On this exercise machine the arm swings freely round a shaft until a sprung plunger locks it to a part fixed on the shaft. That part is yours.

From the shaft's axis:

- The shaft has a 46 mm collar of weldable steel.
- The plunger is 12 mm in diameter with a 1.5 mm chamfer. It moves parallel to the shaft at 104 mm radius and reaches 10 mm into your part.
- On the same radial line of the arm, a 22 mm steel pin crosses your part's plane at 70 mm radius. Use it to limit the adjustment.
- A fixed rubber stop begins at 160 mm radius; leave 25 mm for fingers.

The arm must lock at its reference angle, 16° to one side of it and 96° to the other, with intermediate positions no more than 20° apart. The lock carries 290 Nm, in both directions, for years. Indoors, with sweat; 400 a year.

Steps of 16° fit the 112° range exactly and include the reference angle, which gives eight holes. At 104 mm radius they are 29 mm apart. With 13 mm holes, 16 mm of metal remains between them.

The plunger's force is 290 / 0.104 = 2.8 kN. In a 10 mm thick plate the plunger bears over 8.5 mm, behind its chamfer, at 27 MPa. I use S355, which welds to the collar through a 46.2 mm bore. The outline is laser cut and the pin holes are drilled, for a clean wall. Zinc plating after welding protects the holes without clogging them.

The arm's pin runs in a curved slot, 24 mm wide. It stops the arm 1 mm past each end hole, about 1.5 mm at the plunger, so the chamfered nose still finds the hole.

The rim is at 124 mm radius, which leaves 13.5 mm outside the holes and 36 mm to the rubber stop. Where the plunger never goes, the plate shrinks to 40 mm radius.

The part in CadQuery (millimetres):

```python
"""Index plate."""

import math

import cadquery as cq

THICK = 10
COLLAR_D = 46
INDEX_R, INDEX_FROM, INDEX_ARC = 124, 63, 144
PIN_AT, INDEX_HOLE, INDEX_STEP, INDEX_HOLES = 104, 13, 16, range(-1, 7)
LIMIT_AT, LIMIT_D, LIMIT_PLAY = 70, 22, 1

first, arc = 180 - INDEX_HOLES[-1] * INDEX_STEP, (len(INDEX_HOLES) - 1) * INDEX_STEP


def polar(radius, angle):
    a = math.radians(angle)
    return radius * math.cos(a), radius * math.sin(a)


def index_holes():
    return cq.Workplane("XY").polarArray(PIN_AT, first, arc, len(INDEX_HOLES))


def index_outline():
    """At the reference angle the plunger and the arm's pin lie toward -x; the pin runs in the curved slot."""
    rim_end = INDEX_FROM + INDEX_ARC
    heel_from, heel_arc = rim_end + 36, 288 - INDEX_ARC
    outline = (
        cq.Workplane("XY")
        .moveTo(*polar(INDEX_R, INDEX_FROM))
        .threePointArc(polar(INDEX_R, INDEX_FROM + INDEX_ARC / 2), polar(INDEX_R, rim_end))
        .lineTo(*polar(40, heel_from))
        .threePointArc(polar(40, heel_from + heel_arc / 2), polar(40, heel_from + heel_arc))
        .close()
        .extrude(THICK)
        .edges("|Z")
        .fillet(6)
    )

    half = LIMIT_D / 2 + LIMIT_PLAY
    inner, outer = LIMIT_AT - half, LIMIT_AT + half
    slot = (
        cq.Workplane("XY")
        .moveTo(*polar(outer, first))
        .threePointArc(polar(outer, first + arc / 2), polar(outer, first + arc))
        .tangentArcPoint(polar(inner, first + arc), relative=False)
        .threePointArc(polar(inner, first + arc / 2), polar(inner, first))
        .tangentArcPoint(polar(outer, first), relative=False)
        .close()
        .extrude(THICK)
    )
    collar = cq.Workplane("XY").circle(COLLAR_D / 2 + 0.1).extrude(THICK)
    return outline.cut(slot).cut(collar)


result = index_outline().cut(index_holes().circle(INDEX_HOLE / 2).extrude(THICK))
```
